Two propeller motors stand back to back on square plates, one above the other. We need the walls that join the plates on three sides; the fourth is the arm's flange.

The plates are 101.6 mm square and 15.875 mm thick, and their outer faces are 100 mm apart. In the middle of the thickness of each of those three edges are two M5 tapped holes, 28 mm either side of the centre.

The motors turn opposite ways. If one alone gives its peak of 62 N·m, the four walls must stop the plates twisting against each other. The motors also breathe through holes in the plates, so air must get in between them. The pod hangs outdoors at the end of an arm, where every gram counts. Twenty-four a year.

Air and low mass ask for an open wall, twisting for a stiff one. The answer is a flat frame, laser cut from 6.35 mm 6061. It covers the plates' edges, 101.6 × 100 mm, and is screwed on through 5.5 mm holes, so the metal keeps its full temper and the pod can be opened.

Three windows of 25 × 70 mm open about half of the face. Two 6 mm bars stand between them, and 7.3 mm is left at the sides. The bands above and below are 15 mm high and take the screws.

At 54 mm from the axis, 62 N·m shared by four walls is 287 N each. That force bends the uprights; the outer ones take most and reach about 58 MPa, a fraction of what unwelded 6061-T6 bears. The windows' corners have a 3 mm radius, to spread the stress there.

The part in CadQuery (millimetres):

```python
"""Cage frame."""

import cadquery as cq

CLEAR = {3: 3.4, 4: 4.5, 5: 5.5, 6: 6.6, 8: 9, 10: 11, 12: 13}  # ISO 273 clearance holes
T6 = 6.35
CAGE, CAGE_HIGH, PLATE_T = 101.6, 100, 15.875
FRAME_BOLT_X = 28
FRAME_WINDOW = (25, 70)
FRAME_BAR = 6
CAGE_BOLT_Z = CAGE_HIGH / 2 - PLATE_T / 2

windows = (
    cq.Workplane("XY")
    .rarray(FRAME_WINDOW[0] + FRAME_BAR, 1, 3, 1)
    .rect(*FRAME_WINDOW)
    .extrude(T6)
    .edges("|Z")
    .fillet(3)
)

frame = (
    cq.Workplane("XY")
    .rect(CAGE, CAGE_HIGH)
    .extrude(T6)
    .edges("|Z")
    .fillet(2)
    .cut(windows)
    .faces(">Z")
    .workplane(origin=(0, 0, T6))
    .rarray(2 * FRAME_BOLT_X, 2 * CAGE_BOLT_Z, 2, 2)
    .hole(CLEAR[5])
)

result = frame
```
